Where a crawler's hydraulic travel motor passes from the track frame into the hull's flooded side box, a spacer must surround it, tie the two plates together and keep stones off it. From the sprocket's axis, the motor's screw heads reach out 89 mm, the hull plate has an opening of 97 mm radius, and the frame plate's front and top edges run 102 to 107 mm away; the plates' facing sides are 60 mm apart. Round the front and top the track's inner face runs at 121 mm radius, and the track's edge reaches 10 mm in between the plates. The drive's reaction is 1,300 N m at its peak, the surroundings are mud and water, and 80 pieces are needed a year.

A ring does all three jobs at once, and the simplest ring is a slice of tube. I saw it from 219.1 × 6 mm tube in S355, 60 mm long to fill the gap between the plates. The model and the figures below round the diameter up to 220 mm, which shifts each gap by less than 0.5 mm.

The bore is 208 mm. That leaves 15 mm round the screw heads, and it puts the hull's opening 7 mm inside the ring, so the ring stands on sound plate all the way round. Outside, the track clears the ring by 11 mm. At the top the frame plate ends level with the bore's edge. At the front it stops up to 2 mm short of that edge, and the weld has to bridge the slit.

A closed tube is very stiff in twist. If it took the whole 1,300 N m alone, the shear stress would be 1,300,000 / (2π × 107² × 6) = 3 MPa. Strength therefore doesn't set the wall. At 6 mm it gives a proper fillet weld and leaves something for rust and knocks.

The model, in CadQuery:

```python
"""Drive shroud."""

import cadquery as cq

HULL_Y = 480
FRAME_Y, FRAME_T = 552, 12
GAP = FRAME_Y - FRAME_T - HULL_Y
SHROUD = (220, 6)

bore = SHROUD[0] - 2 * SHROUD[1]
outer = SHROUD[0]

result = cq.Workplane("XY").circle(outer / 2).circle(bore / 2).extrude(GAP)
```
